- Wall of a quadcopter's electronics bay, one on each side: 2,000 a year. It keeps grass out and props the roof under the battery.
- Datum: floor's top face, and the craft's centre along its length (tail positive).
- The roof's underside is 18 mm up. Floor and roof are both 1.5 mm thick.
- Floor slots at ±13 and roof slots at -28 and 25, each 1.7 mm wide and 6.7 mm long with round ends. The roof is screwed down last and traps the wall.
- Three motor leads, 1.3 mm thick, cross the wall near +30 and three near -30, at a slant, in a band about 10 mm long and up to 2.5 mm above the floor. They are already soldered when the wall goes in from above.
- The flight controller's upper face is 9.8 mm up; its USB socket, near mid-length, must be reachable.
- Propeller tips sweep at roof height, 49.5 mm about an axis 69 mm fore and aft and 45 mm outboard of the wall.
- Share of a landing: 5 N down.

The roof traps this wall, so it needs no screws: two 5 mm tabs below and two above hold it. They are 1.5 mm long, flush with the outer faces of floor and roof.

It is routed from 1.5 mm phenolic laminate, which fits the 1.7 mm slots with 0.2 mm of play. A router can't cut a sharp inside corner, so a relief of 0.6 mm radius beside each tab lets the edge sit flat.

The leads are in place first, so they get notches open at the bottom edge, 11.5 mm long and 3 mm high. The wall then drops over them.

The USB window is 19 x 9.5 mm, centred 11 mm up. That puts it from 6.3 to 15.8 mm, round a socket that stands on the board at 9.8 mm.

The wall is 18 mm high and runs from -41 to 42 along the roof, where its rear corner stays 2.8 mm outside the propeller tips. The rear end slopes back to 39 at the floor. There is also a 2.5 mm hole near the tail end.

The model, in CadQuery:

```python
"""Side plate. Drawn flat: x runs toward the tail, y upward from the floor."""

import cadquery as cq

PLATE_T = 1.5
BAY_H = 18
TAB_L = 5
RELIEF_R = 0.6  # the router's reliefs beside the tabs
SIDE_FRONT, SIDE_REAR_LOW, SIDE_REAR_HIGH = -41, 39, 42
LOW_TABS, HIGH_TABS = (-13, 13), (-28, 25)
WINDOW_Y, WINDOW_Z, WINDOW = -1.5, 11, (19, 9.5, 2.5)
SIDE_HOLE_AT, SIDE_HOLE = (35.5, 8.7), 2.5
NOTCH_Y, NOTCH = 30, (11.5, 3, 1.2)  # way of the motor leads: length, height, corner


def tabs(outline, ys, edge, way, length=TAB_L):
    """Tabs on an edge of an upright plate, and the router's reliefs at their roots."""
    root = way * length / 2
    relief = way * RELIEF_R
    for y in ys:
        outline = (
            outline.lineTo(y + root + 2 * relief, edge)
            .threePointArc((y + root + relief, edge - relief), (y + root, edge))
            .lineTo(y + root, edge + way * PLATE_T)
            .lineTo(y - root, edge + way * PLATE_T)
            .lineTo(y - root, edge)
            .threePointArc((y - root - relief, edge - relief), (y - root - 2 * relief, edge))
        )
    return outline


def rounded_block(points, length, height, corner):
    return (
        cq.Workplane("XY")
        .pushPoints(points)
        .rect(length, height)
        .extrude(PLATE_T)
        .edges("|Z")
        .fillet(corner)
    )


outline = cq.Workplane("XY").moveTo(SIDE_FRONT, 0)
outline = tabs(outline, LOW_TABS, 0, -1)
outline = outline.lineTo(SIDE_REAR_LOW, 0).lineTo(SIDE_REAR_HIGH, BAY_H)
outline = tabs(outline, reversed(HIGH_TABS), BAY_H, 1)
outline = outline.lineTo(SIDE_FRONT, BAY_H).close()

side = (
    outline.extrude(PLATE_T)
    .cut(rounded_block([(WINDOW_Y, WINDOW_Z)], *WINDOW))
    .cut(rounded_block([(NOTCH_Y, 0), (-NOTCH_Y, 0)], NOTCH[0], 2 * NOTCH[1], NOTCH[2]))
    .cut(cq.Workplane("XY").pushPoints([SIDE_HOLE_AT]).circle(SIDE_HOLE / 2).extrude(PLATE_T))
)

result = side
```
